- Ties two steel side plates of an elbow joint into a stiff frame and carries the forearm's shell.
- Datum: the elbow's axis, arm hanging.
- Side plates: inner faces 54 mm apart; their lower ends are 25 mm wide and reach from 54 to 84 mm below the axis. Each has two 4.5 mm holes on its centre line, 61 and 77 mm below.
- Forearm shell: an 8 mm plastic wall behind the part, with two 4.5 mm holes 24 mm apart, 69 mm below the axis. It belongs to a socket round the part and the plates' ends, 25.6 mm from front to back, with its floor 84 mm below the axis.
- Worst load: 100 N sideways on the hand, 279 mm below the axis.
- 120 a year, indoors.

Without a solid tie, two thin plates would fold sideways under the hand load. I fill the space between them with a milled block of 6061-T6, 54 x 25 x 30 mm, so each plate lies flat on a full end face.

Six M4 threads do all the fastening: two in each end, 16 mm apart, and two in the back, 24 mm apart. The end threads are 10.5 mm deep and the back ones 13.5 mm. They pass at different heights, with 4 mm of metal between them.

The hand load acts 210 mm below the back screws: 100 × 0.21 = 21 N m, or 21 / 0.024 = 875 N across each screw. Clamping against the wall takes part of it. Plain faces and straight holes keep it to sawing, squaring and one drilling jig.

The model, in CadQuery:

```python
"""Fork block. Closes the two side plates into a frame, and stands in the forearm's socket.

The origin is the block's middle, 69 mm below the elbow's axis; x runs from plate to plate, y to the back and z up.
"""

import cadquery as cq

YOKE_X = 18
BAR_T = 8
FORK_X = YOKE_X + BAR_T + 1
FORK_W = 25
FORK_Z = (-84, -54)
FORK_SCREW_X = 12
CHEEK_SCREW_PITCH = 16
PITCH = {3: 0.5, 4: 0.7, 5: 0.8, 6: 1, 8: 1.25}


def bore(body, face, places, d, depth):
    return body.faces(face).workplane(origin=(0, 0, 0)).pushPoints(places).hole(d, depth)


def tapped(body, face, places, d, depth):
    """Blind threads, drilled three pitches deeper."""
    body = bore(body, face, places, d, depth)
    return bore(body, face, places, round(d - PITCH[d], 2), depth + 3 * PITCH[d])


CHEEK_HOLES = [(0, k * CHEEK_SCREW_PITCH / 2) for k in (1, -1)]
FORK_HOLES = [(s * FORK_SCREW_X, 0) for s in (1, -1)]

part = cq.Workplane("XY").box(2 * FORK_X, FORK_W, FORK_Z[1] - FORK_Z[0])
part = tapped(part, ">X", CHEEK_HOLES, 4, 10.5)
part = tapped(part, "<X", CHEEK_HOLES, 4, 10.5)
part = tapped(part, ">Y", FORK_HOLES, 4, 13.5)

result = part
```
